Two round amber eyes look out from behind a toy robot's clear visor. They don't light up, but they should catch the light and look deep.

- Each sits in a bezel on a flat dark plate. The bezel is 14.9 mm inside and 0.6 mm high, with a 2.4 mm gap at the bottom.
- It is cemented there.
- The visor's inner face is 5.9 mm ahead of the plate on the eye's axis. From there it slopes back by about one in four toward the robot's side and one in five upward.
- Nothing touches it in use.
- 100,000 a year, in one shape for left and right.

What matters is gloss and colour, so the eye is a lens-like cap of tinted polystyrene from a polished cavity. Polystyrene is clear, cheap and easy to cement, and behind the visor its brittleness does no harm.

The rim is 14.8 mm across, 0.05 mm clear of the bezel all round for cement, and stands straight for 0.8 mm so that it seats squarely. Above that a dome rises to 5.2 mm. This leaves 0.7 mm to the visor on the axis. Toward the side and the top the gap first narrows, then the dome's curve falls away, and the two never touch.

A solid eye would be over 5 mm thick and would sink as it cooled. I hollow it with a second dome from behind, which leaves 1.4 mm in the middle and 1.2 mm at the rim. Being round, it fits either side. The gate goes on the rim, where the bezel's gap gives its stub room.

The part in CadQuery (millimetres):

```python
"""Eye."""

import cadquery as cq

EYE_D = 14.8
EYE_HIGH = 5.2


def dome(d, base, top):
    """A sphere whose cap is d across at level base and peaks at level top."""
    high = top - base
    r = (d * d / 4 + high * high) / (2 * high)
    return cq.Workplane("XY").sphere(r).translate((0, 0, top - r))


result = (
    cq.Workplane("XY")
    .circle(EYE_D / 2)
    .extrude(EYE_HIGH)
    .intersect(dome(EYE_D, 0.8, EYE_HIGH))
    .cut(dome(EYE_D - 2.4, 0, EYE_HIGH - 1.4))
)
```
